Round caps close both sides of a robot's two elbows, so 400 a year are wanted, all alike. From the elbow's centre (x outward along its axis, z up the arm), a flat ear ends at x = 38 in an eye of 22 mm radius, with M2.5 threads at y = ±6, z = 27, and leaves upward; on some ears a flat cable, 2 × 4 mm, lies on the outside from the centre to y = 19 or -19, z = 21 and then goes up, and on others a bearing's ring turns 0.6 mm behind the face. The arm's cover leaves a round opening of 37.6 mm radius, the forearm's drum turns inside x = 30.5, and the cap may stand out as far as x = 50.

One shape has to suit ears with a cable on either side and ears with a bearing. I give every cap all the features: two channels that spread from the centre to y = ±19, 3.4 mm deep over the ear, and a shallow recess 0.6 mm deep and 30 mm across that keeps it well off the turning ring. Nobody can then fit the wrong one.

PA12 powder printing makes the channels free of charge, and 400 small caps fill the gaps in a build. They are painted afterwards.

The radius is 37, for a seam of 0.6 mm to the arm's cover. The rim is 2 mm thick and reaches in to x = 31.2, clear of the drum, with a 42 mm gap at the top for ear and cable. The face stands 5 mm over the ear, enough to sink the two M2.5 heads, and its edge is rounded to 3.5 mm for people's sleeves and skin.

The part in FreeCAD (millimetres):

```python
"""Elbow disc."""

import math
import FreeCAD as App
import Part
from FreeCAD import Vector

X = Vector(1, 0, 0)


def polar(radius, angle):
    return Vector(0, radius * math.cos(angle), radius * math.sin(angle))


def outline(x, first, second):
    """The face inside a belt round two circles (y, z, radius), drawn across x."""
    (y0, z0, r0), (y1, z1, r1) = first, second
    a, b = Vector(x, y0, z0), Vector(x, y1, z1)
    along = math.atan2(z1 - z0, y1 - y0)
    normal = math.acos((r0 - r1) / a.distanceToPoint(b))
    a_right, a_left = a + polar(r0, along - normal), a + polar(r0, along + normal)
    b_right, b_left = b + polar(r1, along - normal), b + polar(r1, along + normal)
    return Part.Face(Part.Wire([
        Part.LineSegment(a_right, b_right).toShape(),
        Part.Arc(b_right, b + polar(r1, along), b_left).toShape(),
        Part.LineSegment(b_left, a_left).toShape(),
        Part.Arc(a_left, a - polar(r0, along), a_right).toShape(),
    ]))


def clearance(shape, places, clear, head, grip, sink=8):
    """Through holes, counterbored as far as sink over the heads' seats."""
    for p in places:
        shape = shape.cut(Part.makeCylinder(clear / 2, grip, p, X))
        shape = shape.cut(Part.makeCylinder(head / 2, sink, p + X * grip, X))
    return shape


IDLER_OD = 32  # 6804, opposite the output at knee, shoulder and elbow
FORK_IN = 31
FORK_OUT = 38
ELBOW_CAP_BOLTS = [Vector(FORK_OUT, y, 27) for y in (-6, 6)]
ELBOW_DISC = 37
radius = ELBOW_DISC
inside = FORK_IN + 0.2
face = FORK_OUT
channel = (19, 21)

top = face + 5
rim = 3.5  # fillet round the outer edge

profile = Part.makePolygon([Vector(x, r, 0) for r, x in [
    (radius - rim, top), (radius * 0.68, top), (radius * 0.66, top - 0.6), (radius * 0.6, top - 0.6),
    (radius * 0.56, top + 0.6), (0, top + 0.6), (0, inside), (radius, inside), (radius, top - rim)]])
bend = rim * math.sqrt(0.5)
corner = Part.Arc(Vector(top - rim, radius, 0),
                  Vector(top - rim + bend, radius - rim + bend, 0),
                  Vector(top, radius - rim, 0)).toShape()
cap = Part.Face(Part.Wire(profile.Edges + [corner])).revolve(Vector(0, 0, 0), X, 360)

cap = cap.cut(Part.makeCylinder(radius - 2, face - inside, Vector(inside, 0, 0), X))
cap = cap.cut(Part.makeCylinder(IDLER_OD / 2 - 1, 0.6, Vector(face, 0, 0), X))  # clear of the idler's inner ring
neck = Part.makeBox(face - inside, 42, 60, Vector(inside, -21, 0))
cap = cap.cut(neck).removeSplitter()
for side in (1, -1):
    belt = outline(inside, (0, 0, 6), (side * channel[0], channel[1], 4))
    cap = cap.cut(belt.extrude(X * (face + 3.4 - inside))).removeSplitter()
cap = clearance(cap, ELBOW_CAP_BOLTS, 2.9, 5, 1.5)

result = cap.removeSplitter()
Part.show(result)
```
